An action camera, 59 wide, 41 high and 21 deep, 74 g, rides on a tilting arm under a drone. This part is the seat between them; 20,000 a year. Datum: the middle of the camera's back, z forward, y up.

In front, a foam pad of 34 x 24 mm is glued on and squeezed to 2 mm by about 40 N. A strap over the camera makes that squeeze. Its feet, 3 thick, bear at z = -2 and take 2.2 x 9.5 screws at (-4.6, ±25.2). Behind, the arm's flat paddle, 45 x 55 and 2.5 thick, bears at z = -12 with the same screws at (±16, 0) and (0, ±21). A knock can push the camera back with 20 N. The head swings past the floor, so keep within 30 mm above and below the datum.

The two faces are 10 mm apart, and screws come in from both sides. A solid block would be heavy and would sink as it cools, so I mould a shallow ABS cup, open to the rear, with 1.5 mm walls.

Its outline is a rounded slot 57 high and 50 wide, just enough to take the strap's screws above and below the camera. The closed front carries the pad at z = -2. Each leg of the strap pulls with half of 40 N, so 20 N, and its screw can see about 40 N as the foot pries on its outer edge.

Four bosses run from the front wall back to the rim's plane, so the paddle bears on them and a knock goes straight through. Two more bosses behind the front wall take the strap's screws, with pilot holes 1 mm deeper than the screws go. The sides have 1 degree of draft, and the mould parts at the rim without slides.

The model, in OpenSCAD:

```openscad
// Camera cradle.

$fn = 180;

WALL = 1.5;
DRAFT = 1;
TAP_LONG = 9.5;
PILOT_D = 1.75;
BOSS_D = 4.6;
CRADLE_W = 50;
CRADLE_H = 57;
CRADLE_DEPTH = 12; // its rim lies this far behind the camera
CRADLE_FACE = -2;
PADDLE_T = 2.5;
PADDLE_SCREWS = [[-16, 0], [16, 0], [0, -21], [0, 21]];
STRAP_FOOT = 3;
STRAP_SCREW = [-4.6, 25.2];
STRAP_SCREWS = [for (way = [-1, 1]) [STRAP_SCREW[0], way * STRAP_SCREW[1]]];

paddle_pilot = TAP_LONG - PADDLE_T + 1.5;
pilot = TAP_LONG - STRAP_FOOT + 1;
eps = 0.01;

// A drafted post or core pin on the z axis, d across at its free end, wider at its start.
module post(d, start, end, lean = DRAFT) {
    wide = d / 2 + abs(end - start) * tan(lean);
    rotate_extrude()
        polygon([[0, start], [wide, start], [d / 2, end], [0, end]]);
}

// The drafted slot-shaped block, inset on its sides and top, and extended below the rim.
module block(inset = 0, below = 0) {
    r = CRADLE_W / 2 - inset;
    h = CRADLE_DEPTH + CRADLE_FACE - inset;
    hull()
        for (way = [-1, 1])
            translate([0, way * (CRADLE_H - CRADLE_W) / 2, -CRADLE_DEPTH - below])
                cylinder(h = h + below, r1 = r + below * tan(DRAFT), r2 = r - h * tan(DRAFT));
}

difference() {
    union() {
        difference() {
            block();
            block(WALL, eps);
        }
        // bosses for the paddle's screws behind and the strap's in front
        for (p = PADDLE_SCREWS)
            translate(p)
                post(BOSS_D, CRADLE_FACE - 0.5, -CRADLE_DEPTH);
        for (p = STRAP_SCREWS)
            translate(p)
                post(BOSS_D - 0.2, CRADLE_FACE - 0.5, CRADLE_FACE - pilot - 1.2, 0.6);
    }
    // blind pilot holes
    for (p = PADDLE_SCREWS)
        translate(p)
            post(PILOT_D - 0.1, -CRADLE_DEPTH - eps, -CRADLE_DEPTH + paddle_pilot, 0.5);
    for (p = STRAP_SCREWS)
        translate(p)
            post(PILOT_D - 0.1, CRADLE_FACE + eps, CRADLE_FACE - pilot, 0.5);
}
```
